The laser scanner on a robot vacuum turns at 360 rpm on a turntable. Heights are from the lower face of its 20 x 32 x 7 mm ball bearing, whose inner ring is fixed. A 1.5 mm round belt runs at height 3.5 on a 50 mm pitch diameter. Fixed encoder vanes rise to 3.7 between radii 19.7 and 20.9. On top, at height 10, sit a 48 mm sensor board, held by two 2.2 mm screws at 20 mm radius and ±60° from the rear, and a 64 mm cover, screwed from below at 28.6 mm radius on either side. The board's light barrier, 4.4 x 3 mm, hangs down at 20.3 mm radius in front and straddles the vanes. A 16 mm coil, 2.4 mm thick, lies flush in the centre. Indoor dust; 100,000 a year.

Bearing seat, belt pulley and sensor platform must share one axis, so I mould them as one ABS piece. The loads are tiny: 0.008 N m at peak is 0.3 N of belt pull.

The platform is a 2 mm disc, 64 mm across. A skirt below it holds the bearing's outer ring. The seat is 0.1 mm over size for glue, straight for 2.8 mm and then flared. A second skirt carries the belt's vee groove, level with the bearing's middle, so that the pull doesn't tilt the head. The fixed vanes stand in the channel between the skirts, which runs from about 17.9 to 22.7 mm radius.

A 4.6 x 3.4 mm window lets the light barrier through with 0.1 to 0.2 mm all round. Two bosses under the disc take the board's screws, and two clearance holes serve the cover. The central 16.1 mm hole holds the coil by glue. The groove is an undercut, so two jaws form it in the mould.

CAD program (FreeCAD, mm):

```python
"""Lidar rotor. z counts from the floor, so the bearing's lower face is at z = 66.5; the front is toward -x."""

import math
import FreeCAD as App
import Part
from FreeCAD import Vector

WALL = 2
DRAFT = 1  # degrees
CORNER = WALL / 2
THIN_CORNER = 0.8
SMALL_PILOT = 1.75
SMALL_BORE = 2.5
GRIP = 2.8  # length of a seat that goes without draft
GLUE = 0.1  # play of a glued seat, on the diameter
SIDES = (-1, 1)  # left, right
HEAD_R = 32
LIDAR_BEARING_Z = 66.5
ROTOR_Z = 74.5
BELT_Z = 70
BELT_D = 1.5
BIG_PULLEY = 50
HEAD_SCREW_R = 28.6
RANGER_SCREW_R = 20
VANE_R = 20.3
FORK_GAP, FORK_T, FORK_W = 2, 1.2, 3  # the light barrier that straddles it


def polar(r, angle, x=0, y=0):
    return x + r * math.cos(math.radians(angle)), y + r * math.sin(math.radians(angle))


def wrap(rounds, z):
    """The outline that a band takes round circles (x, y, r), listed counter-clockwise."""
    normals = []
    for (x0, y0, r0), (x1, y1, r1) in zip(rounds, rounds[1:] + rounds[:1]):
        normals.append(math.degrees(math.atan2(y1 - y0, x1 - x0) - math.acos((r0 - r1) / math.hypot(x1 - x0, y1 - y0))))
    edges = []
    for k, (x, y, r) in enumerate(rounds):
        start, sweep = normals[k - 1], (normals[k] - normals[k - 1]) % 360
        x1, y1, r1 = rounds[(k + 1) % len(rounds)]
        arc = [Vector(*polar(r, start + sweep * t, x, y), z) for t in (0, 0.5, 1)]
        edges.append(Part.Arc(*arc).toShape())
        edges.append(Part.LineSegment(arc[2], Vector(*polar(r1, normals[k], x1, y1), z)).toShape())
    return Part.Wire(edges)


def turned(points):
    """An outline of (radius, height) revolved about the z axis. A point's third number rounds that corner."""
    corners = [Vector(point[0], 0, point[1]) for point in points]
    edges, ends = [], []
    for k, point in enumerate(points):
        corner = corners[k]
        if len(point) < 3:
            ends.append((corner, corner))
            continue
        radius = point[2]
        back = (corners[k - 1] - corner).normalize()
        ahead = (corners[(k + 1) % len(corners)] - corner).normalize()
        half = back.getAngle(ahead) / 2
        start = corner + back * (radius / math.tan(half))
        end = corner + ahead * (radius / math.tan(half))
        middle = corner + (back + ahead).normalize() * (radius / math.sin(half) - radius)
        edges.append(Part.Arc(start, middle, end).toShape())
        ends.append((start, end))
    for k in range(len(ends)):
        edges.append(Part.LineSegment(ends[k - 1][1], ends[k][0]).toShape())
    outline = Part.Wire(Part.sortEdges(edges)[0])
    return Part.Face(outline).revolve(Vector(0, 0, 0), Vector(0, 0, 1), 360)


HEAD_SCREWS = [(0, s * HEAD_SCREW_R) for s in SIDES]
RANGER_SCREWS = [polar(RANGER_SCREW_R, s * 60) for s in SIDES]


def groove(d):
    """The vee for the round belt on a pulley of that pitch diameter, from below."""
    return [(d / 2 + 0.6, BELT_Z - 1.3), (d / 2 - BELT_D / 2, BELT_Z - 0.5), (d / 2 - BELT_D / 2, BELT_Z + 0.5), (d / 2 + 0.6, BELT_Z + 1.3)]


top, seat, rim = ROTOR_Z + WALL, LIDAR_BEARING_Z + 7, BIG_PULLEY / 2 + 0.6
rotor = turned([(8 + GLUE / 2, top), (8 + GLUE / 2, ROTOR_Z), (14.7, ROTOR_Z, THIN_CORNER), (14.8, seat), (16 + GLUE / 2, seat), (16 + GLUE / 2, seat - GRIP), (16.15, 67.3), (16.45, 66.8), (17.7, 66.8), (17.9, ROTOR_Z, CORNER),
                (22.7, ROTOR_Z, CORNER), (22.9, 67.5), (rim, 67.5), *groove(BIG_PULLEY), (rim, ROTOR_Z, THIN_CORNER), (HEAD_R, ROTOR_Z), (HEAD_R, top)])

# screw bosses, narrowing downward by the draft
boss_h = 3.5
inset = boss_h * math.tan(math.radians(DRAFT))
bosses = []
for screw, s in zip(RANGER_SCREWS, SIDES):
    end = polar(23, s * 60)
    upper = wrap([(*screw, 2.3), (*end, 1.5)], ROTOR_Z)
    lower = wrap([(*screw, 2.3 - inset), (*end, 1.5 - inset)], ROTOR_Z - boss_h)
    bosses.append(Part.makeLoft([lower, upper], True, True))
rotor = rotor.multiFuse(bosses).removeSplitter()

holes = [(SMALL_PILOT, x, y) for x, y in RANGER_SCREWS] + [(SMALL_BORE, x, y) for x, y in HEAD_SCREWS]
for d, x, y in holes:
    rotor = rotor.cut(Part.makeCylinder(d / 2, top - ROTOR_Z + boss_h, Vector(x, y, ROTOR_Z - boss_h)))

# window for the light barrier
w, h = FORK_GAP + 2 * FORK_T + 0.2, FORK_W + 0.4
rotor = rotor.cut(Part.makeBox(w, h, WALL + CORNER, Vector(-VANE_R - w / 2, -h / 2, ROTOR_Z - CORNER)))

result = rotor.removeSplitter()
Part.show(result)
```
